Stopper for the filler of a robot's water tank, opened with wet fingers every day or two.

- The hole is 16 mm in diameter, in a flat lid 2 mm thick.
- Below the lid there is free room; above it, 5.8 mm, as the tank slides out under the robot's skirt. To one side a finger can reach 20 mm from the hole's centre.
- A pump draws the tank empty, so air must get in through the stopper.
- To empty the dust, the owner turns the whole tank upside down. Water then stands up to 44 mm deep on the stopper, and must not run out.

Tap water, room temperature. 50,000 a year.

Silicone seals by its own stretch and grips wet fingers. The neck is 16.6 mm in a 16 mm hole, so it is squeezed all round. Below the lid's 2 mm edge a bead of 17.4 mm locks it; the skirt then narrows to 15.2 mm to find the hole. The plug is hollow underneath, so the skirt can give as the bead passes, and the bead strips out of a plain press mould.

A flange of 21 mm stops it on the lid, and a 7 mm wide tab reaches 18.5 mm from the centre for a fingertip. Both are 1.6 mm thick, well under the skirt.

Air enters through a 0.6 mm hole in the middle. Surface tension holds water there up to 4 × 0.072/0.0006 = 480 Pa; 44 mm of water and the hole's own 1.6 mm make 447 Pa. The margin is thin: detergent in the water, or a tank stood on its end, will make it weep.

The part in build123d (millimetres):

```python
"""Fill plug."""

from math import acos, atan2, cos, hypot, radians, sin
from build123d import *

WALL = 2
DRAFT = 0.75
FILL_D = 16


def discs(d, *points):
    with BuildSketch() as sketch:
        with Locations(*(points or [(0, 0)])):
            Circle(d / 2)
    return sketch.sketch


def outline(*points):
    turn = sum(a[0] * b[1] - a[1] * b[0] for a, b in zip(points, points[1:] + points[:1]))
    with BuildSketch() as sketch:
        Polygon(*(points if turn > 0 else points[::-1]), align=None)
    return sketch.sketch


def link(a, b):
    """Two circles (x, y, radius) and the tangents between them."""
    way, spread = atan2(b[1] - a[1], b[0] - a[0]), acos((a[2] - b[2]) / hypot(b[0] - a[0], b[1] - a[1]))
    on = lambda c, angle: (c[0] + c[2] * cos(angle), c[1] + c[2] * sin(angle))
    with BuildSketch() as sketch:
        with BuildLine():
            ThreePointArc(on(a, way + spread), on(a, way + radians(180)), on(a, way - spread))
            Line(on(a, way - spread), on(b, way - spread))
            ThreePointArc(on(b, way - spread), on(b, way), on(b, way + spread))
            Line(on(b, way + spread), on(a, way + spread))
        make_face()
    return sketch.sketch


def prism(sketch, start, end, draft=DRAFT, on=Plane.XY):
    """The sketch extruded from start to end along the plane's normal. It narrows on its way by the draft, or widens if that is negative."""
    solids, way = [], on.z_dir * (end - start)
    for face in sketch.faces():
        solid = Solid.extrude(on.offset(start) * face, way)
        if draft:
            walls = [f for f in solid.faces() if abs(f.normal_at().dot(on.z_dir)) < 0.5]
            solid = solid.draft(walls, Plane(on.offset(start).origin, z_dir=way), draft)
        solids.append(solid)
    return Part(solids)


def pad(sketch, start, end, draft=DRAFT, on=Plane.XY, within=None):
    solid = prism(sketch, start, end, draft, on)
    add(solid & within if within else solid)


def pocket(sketch, start, end, draft=DRAFT, on=Plane.XY, within=None):
    solid = prism(sketch, start, end, draft, on)
    add(solid & within if within else solid, mode=Mode.SUBTRACT)


def holes(d, points, start, end, on=Plane.XY):
    """Straight holes, for the short ones that need no draft."""
    pocket(discs(d, *points), start, end, 0, on)


def turned(*profile):
    """The profile (radius, z) revolved about the z axis. Its seam lies at the rear."""
    with BuildPart() as body:
        revolve(Plane.YZ * outline(*profile), Axis.Z)
    return body.part


r = FILL_D / 2
with BuildPart() as plug:
    add(turned((r - 2, -4), (r - 0.4, -4), (r + 0.7, -2.6), (r + 0.3, -WALL), (r + 0.3, 0), (r + 2.5, 0), (r + 2.5, 1.6), (0, 1.6), (0, 0), (r - 2.1, 0)))
    pad(link((r, 0, 3.5), (r + 7, 0, 3.5)), 0, 1.6, 0)
    holes(0.6, [(0, 0)], 0, 1.6)  # breather, too fine for the tank's head of water to pass

result = plug.part
```
